- Side plate of a sliding battery carrier on a forklift: it keeps the battery from shifting sideways, takes its lock screw, and closes the gap below the carrier's floor.
- Positions: x from the truck's centre plane, y from the body's face at the drive end toward the forks, z from the ground.
- Carrier floor: 10 mm plate, top at z = 270, side edge at x = 613, starting at y = 572.
- Battery: 939 kg, side face at x = 611.5, from y = 580 to 935. It has an M10 thread in that face at y = 890, z = 310.
- The carrier slides 350 mm in +y over a fixed leg with its top at z = 205 and outer face at x = 625. The truck's body ends at y = 570.
- Sideways push in a bend: 0.3 g, or 2.8 kN.
- Acid mist is possible. Two per truck, 300 a year.

An 8 mm plate welded against the floor's edge fills x = 613 to 621. That leaves 1.5 mm to the battery and stays inside the leg's outer face. S235 is enough: even if all 2.8 kN came in at the lock screw, 40 mm above the floor, an 80 mm length of plate would carry it at about 130 MPa, and the steel yields at 235. Laser cutting gives outline and hole in one step. Acid mist would eat the bare steel, so it gets acid-resistant paint after welding.

- **Lower edge:** z = 208, which closes the gap but clears the leg by 3 mm as the carrier slides.
- **Upper edge:** z = 282 over the first 150 mm or so, a 12 mm lip above the floor that stops the battery.
- **Raised end:** only the end with the lock screw rises, to z = 343, so the 11 mm hole has 33 mm of plate above its centre. Large radii blend the step. The plate yields at the screw after about 0.15 mm, so tightening across the open 1.5 mm gap would bend it inward, into the next battery's way. Slotted stainless steel shims, which the acid mist eats far less than bare mild steel, therefore go in from above, round the loose screw: 1.5 mm if the battery stands central, otherwise made up to within 0.1 mm of the gap. Only then is the screw tightened. Each side of the truck needs its own set.
- **Length:** y = 572 to 940, which covers the whole battery and leaves 2 mm to the body.

The part in build123d (millimetres):

```python
"""Battery guide. x = 0 is the middle of its thickness, 617 mm from the truck's centre plane; y and z are the truck's."""

from functools import cache
from build123d import *

LEG_Z = 205
BODY_END = 570
BATTERY_Y = 580
BATTERY_SIZE = (1223, 355, 784)
BATTERY_END = BATTERY_Y + BATTERY_SIZE[1]
BATTERY_LOCK = (890, 310)
CUT = Mode.SUBTRACT


def side(x=0):
    """Sketch in y, z; extrude to +x."""
    return Plane.YZ.offset(x)


def outline(plane, corners):
    """A sketch through corners (u, v), or (u, v, radius) where one is rounded."""
    with BuildSketch() as sketch:
        turn = sum(a[0] * b[1] - a[1] * b[0] for a, b in zip(corners, [*corners[1:], corners[0]]))
        Polygon(*[c[:2] for c in corners][:: 1 if turn > 0 else -1], align=None)
        for u, v, *radius in corners:
            if radius and radius[0]:
                fillet(sketch.vertices().sort_by_distance((u, v, 0))[0], radius[0])
    return plane * sketch.sketch


def slab(plane, corners, thickness, mode=Mode.ADD):
    extrude(outline(plane, corners), amount=thickness, dir=plane.z_dir, mode=mode)


def rounds(plane, centres, diameter, length, mode=Mode.ADD):
    """Round bosses that stand on the plane."""
    with BuildSketch() as sketch:
        with Locations(*centres):
            Circle(diameter / 2)
    extrude(plane * sketch.sketch, amount=length, dir=plane.z_dir, mode=mode)


def holes(plane, centres, diameter, depth):
    rounds(plane, centres, diameter, depth, CUT)


@cache
def make_battery_guide():
    with BuildPart() as guide:
        slab(side(-4), [(BODY_END + 2, LEG_Z + 3), (BATTERY_END + 5, LEG_Z + 3), (BATTERY_END + 5, 343, 12), (820, 343, 80), (740, 282, 40), (BODY_END + 2, 282, 6)], 8)
        holes(side(-4), [BATTERY_LOCK], 11, 8)  # slotted shims fill the gap to the battery before the screw is tightened
    return guide.part


result = make_battery_guide()
```
